The underside of a spraying drone's nose and tail needs closing below the electronics deck. One design must serve both ends.

Datum: aircraft centre, at the deck's underside; y negative outward.
- The upper cover's rim is 6 mm up. Its front bows from x ±168, y -405 to y -413 at the middle, with 48 mm corners; its sides widen to ±185 at y -200.
- At (±150, -362) and (±85, -388), 4.2 x 16 mm tapping screws with 8 mm heads rise from below, through the 2 mm deck, into the upper cover. At least 11 mm must enter it.
- 53 mm down hang a 0.12 kg camera, on M3 screws at x 0, y -355 and -341, and, at the nose only, two antennas on M6 studs at (±130, -370).
- Cables drop at y -305 and need a free way.
- From x ±132 outward, the ends of the side beams and the arms' forks stand behind the cover, and reach y -316.8.
- Sun, spray, hosing.
- 800 a year.

The short screws decide much of this shape. From the floor, 53 mm down, they would never reach the upper cover, so four wells carry their heads up to the deck. Each well is 10.2 mm wide at its mouth and ends in a 2.5 mm floor against the deck, which leaves 11.5 mm of screw for the upper cover. The same screws thus clamp both covers to the deck.

The cover is an open tub with 2.5 mm walls, moulded in ASA, which keeps its strength in the sun. Its walls lean in by 7 mm over their height, so it leaves the mould easily. It ends at y -317, 12 mm short of the cables and 0.7 mm clear of the nearest fork.

Flat floor takes the camera bracket and the antennas, and an arch is cut into the front above the camera. Where no antennas are fitted, their two holes stay open.

The model, in build123d:

```python
"""Lower cover, drawn at the nose. Here z counts from the ground: the deck's underside lies at BEAM_TOP, 594."""

import functools
import math
from build123d import *

ARM_Z = 564  # arm tubes and side beams, over the ground
BEAM_H = 60
BEAM_TOP = ARM_Z + BEAM_H / 2
SEAM_Z, COVER_WALL, COVER_NOSE, COVER_CORNER, COVER_TAIL, COVER_R = 600, 2.5, -413, (168, -405), (185, -200), 48
COVER_SCREWS = [(s * x, y) for s in (1, -1) for x, y in ((150, -362), (85, -388))]
TRAY_Z, TRAY_TUCK, TRAY_BACK, TRAY_NOTCH, TRAY_FACET = 541, 7, -317, (56, -380, 557), (70, 60)
ANTENNA_X = 130
ANTENNA_Y = -370
CAMERA_PIVOT = (-355, 519)
CAMERA_SCREWS = (0, 14)
CLEAR = {3: 3.4, 4: 4.5, 5: 5.5, 6: 6.6}
UP, DOWN = (Align.CENTER, Align.CENTER, Align.MIN), (Align.CENTER, Align.CENTER, Align.MAX)
cache = functools.cache


def tan(angle):
    return math.tan(math.radians(angle))


def both(half):
    """A whole outline from its +x half."""
    return [*half, *[(-x, y) for x, y in reversed(half)]]


def face(points, plane=Plane.XY, inset=0):
    with BuildSketch(plane, mode=Mode.PRIVATE) as sketch:
        with BuildLine():
            Polyline(*points, close=True)
        make_face()
        if inset:
            offset(amount=-inset, kind=Kind.INTERSECTION)
    return sketch.sketch


def bore(d, depth):
    Cylinder(d / 2, depth, align=DOWN, mode=Mode.SUBTRACT)


def post(d, height, draft=1, mode=Mode.ADD):
    """A round boss, or a core pin, that narrows as it rises (or falls, if height is negative)."""
    tip = d / 2 - abs(height) * tan(draft)
    Cone(*((d / 2, tip) if height > 0 else (tip, d / 2)), abs(height), align=UP if height > 0 else DOWN, mode=mode)


STUD_HOLE = 6.5


def cover_plan(z, inset):
    (x, y), (tail_x, tail_y) = COVER_CORNER, COVER_TAIL
    with BuildSketch(Plane.XY.offset(z), mode=Mode.PRIVATE) as plan:
        with BuildLine():
            ThreePointArc((inset - x, y + inset), (0, COVER_NOSE + inset), (x - inset, y + inset))
            Polyline((x - inset, y + inset), (tail_x - inset, tail_y), (inset - tail_x, tail_y), (inset - x, y + inset))
        make_face()
        fillet(plan.vertices().sort_by(Axis.Y)[:2], COVER_R - inset)
    return plan.sketch


def tub(inset):
    """The solid of a lower cover, or of the room so far inside it."""
    wide, back, high = TRAY_NOTCH
    with BuildPart(mode=Mode.PRIVATE) as body:
        loft([cover_plan(TRAY_Z + inset, TRAY_TUCK + inset), cover_plan(SEAM_Z + (inset > 0), inset)], ruled=True)
        fillet(body.edges().group_by(Axis.Z)[0], 6 - inset)
        facet = [face(both([(half + 14 + inset / 2, y - 12 + inset), (half + inset / 2, y + inset)]), Plane.XY.offset(z)) for half, y, z in ((TRAY_FACET[1], COVER_NOSE + 13, TRAY_Z - 1), (TRAY_FACET[0], COVER_NOSE - 1, SEAM_Z - 1))]
        loft(facet, ruled=True, mode=Mode.SUBTRACT)
        with BuildSketch(Plane.XY.offset(high + inset)):  # arch over the camera
            with Locations((0, back - 30)):
                RectangleRounded(2 * (wide - 12 + inset / 2), 60 + inset, 8)
        extrude(amount=TRAY_Z - high - 2 - inset, taper=-35, mode=Mode.SUBTRACT)
    return body.part


WELL_D, WELL_FLOOR = 10.2, 2.5


def tray_back():
    """What lies behind a lower cover's open end."""
    return face([(TRAY_BACK, TRAY_Z - 5), (0, TRAY_Z - 5), (0, SEAM_Z + 5), (TRAY_BACK - 2, SEAM_Z + 5)], Plane.YZ)


@cache
def make_lower_cover():
    rise = BEAM_TOP - TRAY_Z
    with BuildPart() as tray:
        add(tub(0))
        add(tub(COVER_WALL), mode=Mode.SUBTRACT)
        with Locations(*[(x, y, TRAY_Z + 1) for x, y in COVER_SCREWS]):  # screw wells
            post(WELL_D + 4.6, rise - 1, 0.55)
        with Locations(*[(x, y, TRAY_Z) for x, y in COVER_SCREWS]):
            post(WELL_D, rise - WELL_FLOOR, 0.55, Mode.SUBTRACT)
        with Locations(*[(x, y, BEAM_TOP) for x, y in COVER_SCREWS]):
            bore(CLEAR[4], WELL_FLOOR)
        for places, d in (([(0, CAMERA_PIVOT[0] + y) for y in CAMERA_SCREWS], CLEAR[3]), (both([(ANTENNA_X, ANTENNA_Y)]), STUD_HOLE)):
            with Locations(*[(x, y, TRAY_Z + COVER_WALL) for x, y in places]):
                bore(d, COVER_WALL)
        extrude(tray_back(), 200, both=True, mode=Mode.SUBTRACT)
    return tray.part


result = make_lower_cover()
```
